You are designing the magnet body of a spring-applied holding brake. Its back face is the datum.

- Behind: a wall with a 61.94 mm boss to centre on, and four M5 screws on a 107 mm circle at 45 degrees.
- In front, at 26 mm: a steel armature, 118 mm outside, 64 mm bore, pulled in across a gap of 0.25 mm.
- Six springs of 8 mm diameter push it away with 180 N each. Fitted length 20.25 mm, of which 0.25 mm is the gap.
- Three M4 bolts on the same 107 mm circle, at 0, 120 and 240 degrees, carry the brake's end plate.
- Coil: 76.2 to 95.8 mm, 20 mm long, 720 turns, 30 W at 24 V. It must open the brake hot at 21.6 V.
- A lead duct of 8.6 x 18 mm comes from the front at 180 degrees, 55.6 mm from the axis, and ends 21.9 mm short of the back face; its leads run on.

The room is 120 mm across. 4,000 a year.

The body is the flux path, so it is low-carbon S235, turned from hollow bar and zinc plated. The groove, 76 to 96 mm and 20.5 mm deep, leaves an inner pole of 1,517 mm², of which the armature covers 1,320, and an outer one of about 3,100.

Lifting 1,080 N takes √(2μ₀ × 1,080 / (1/1,320 + 1/3,100 per mm²)) = 1.6 mWb, or 1.2 T in the inner gap. Two gaps of 0.25 mm then need about 340 ampere-turns. Hot and at 21.6 V the coil gives roughly 575, and the rest serves iron and wear.

Springs and threads all lie in the outer pole, which has area to spare. The spring pockets are 8.5 mm wide and 20 mm deep, with only 1.25 mm of iron on either side.

A 24 mm wide notch clears the duct by 0.8 mm on its inner side. The coil's own leads come out there, through a 4 mm hole.

CAD program (build123d, mm):

```python
"""Brake core. z runs along the axis toward the back: the front face lies at z = 136, the back face, which is the datum, at z = 162."""

from math import cos, radians, sin, tan
from build123d import *

LEAD_IN = 0.5
Z_PARTITION = 162
BRAKE_D = 118
BRAKE_BORE = 62
BRAKE_CORE_L = 26
BRAKE_PCD = 107
BRAKE_NOTCH_X, BRAKE_NOTCH_W, BRAKE_NOTCH_R = -50.5, 24, 5  # the way of the lead duct
COIL_ID, COIL_OD, COIL_DEPTH = 76, 96, 20.5
Z_BRAKE_CORE = Z_PARTITION - BRAKE_CORE_L
POCKET_D = 8.5
POCKET_DEPTH = 20
BRAKE_LEAD_HOLE, Z_BRAKE_LEAD = 4, 154
PITCH = {4: 0.7, 5: 0.8, 6: 1, 8: 1.25, 12: 1.25}
BOLT_TAP = (4, 11, 14)
CORE_TAP = (5, 9, 12)
DRILL_POINT = 140


def polar(r, angle):
    return r * cos(radians(angle)), r * sin(radians(angle))


def circle_of(d, count, start=0):
    return [polar(d / 2, start + 360 * k / count) for k in range(count)]


def slope(length, angle):
    return length * tan(radians(angle))


BRAKE_BOLTS = circle_of(BRAKE_PCD, 3)
BRAKE_SPRINGS = circle_of(BRAKE_PCD, 6, 30)
BRAKE_SCREWS = circle_of(BRAKE_PCD, 4, 45)


def turned(*points):
    """A body of revolution through (radius, z) points."""
    with BuildPart() as body:
        with BuildSketch(Plane.XZ):
            with BuildLine():
                Polyline(*points, close=True)
            make_face()
        revolve(axis=Axis.Z)
    return body.part


def ring(bore, outside, z0, z1, edge=0):
    with BuildPart() as body:
        with BuildSketch(Plane.XY.offset(z0)):
            Circle(outside / 2)
            Circle(bore / 2, mode=Mode.SUBTRACT)
        extrude(amount=z1 - z0)
        if edge:
            chamfer(body.edges().filter_by(GeomType.CIRCLE), edge)
    return body.part


def holes(places, d, z0, z1):
    return [Pos(x, y, (z0 + z1) / 2) * Solid.make_cylinder(d / 2, abs(z1 - z0), Plane.XY.offset(-abs(z1 - z0) / 2)) for x, y in places]


def tapped(places, tap, z, way):
    """Blind tapped holes from z: the thread at its major diameter, then the tap drill and its point."""
    d, thread, drilled = tap
    core = round(d - PITCH[d], 1) / 2
    section = [(0, 0), (d / 2, 0), (d / 2, thread), (core, thread), (core, drilled), (0, drilled + slope(core, 90 - DRILL_POINT / 2))]
    hole = turned(*[(r, z + way * deep) for r, deep in section])
    return [Pos(x, y) * hole for x, y in places]


def brake_notch():
    with BuildSketch() as notch:
        with Locations((BRAKE_NOTCH_X, 0)):
            RectangleRounded(BRAKE_NOTCH_W, BRAKE_NOTCH_W, BRAKE_NOTCH_R, align=(Align.MAX, Align.CENTER))
    return notch.sketch


with BuildPart() as core:
    add(ring(BRAKE_BORE, BRAKE_D, Z_BRAKE_CORE, Z_PARTITION, LEAD_IN))
    add(ring(COIL_ID, COIL_OD, Z_BRAKE_CORE, Z_BRAKE_CORE + COIL_DEPTH), mode=Mode.SUBTRACT)
    add(holes(BRAKE_SPRINGS, POCKET_D, Z_BRAKE_CORE, Z_BRAKE_CORE + POCKET_DEPTH), mode=Mode.SUBTRACT)
    add(tapped(BRAKE_BOLTS, BOLT_TAP, Z_BRAKE_CORE, 1) + tapped(BRAKE_SCREWS, CORE_TAP, Z_PARTITION, -1), mode=Mode.SUBTRACT)
    extrude(Pos(0, 0, Z_BRAKE_CORE) * brake_notch(), amount=BRAKE_CORE_L, mode=Mode.SUBTRACT)
    with BuildSketch(Plane.YZ.offset(BRAKE_NOTCH_X)):  # the coil's leads come out in the notch
        with Locations((0, Z_BRAKE_LEAD)):
            Circle(BRAKE_LEAD_HOLE / 2)
    extrude(amount=-BRAKE_NOTCH_X - COIL_OD / 2 + 1, mode=Mode.SUBTRACT)

result = core.part
```
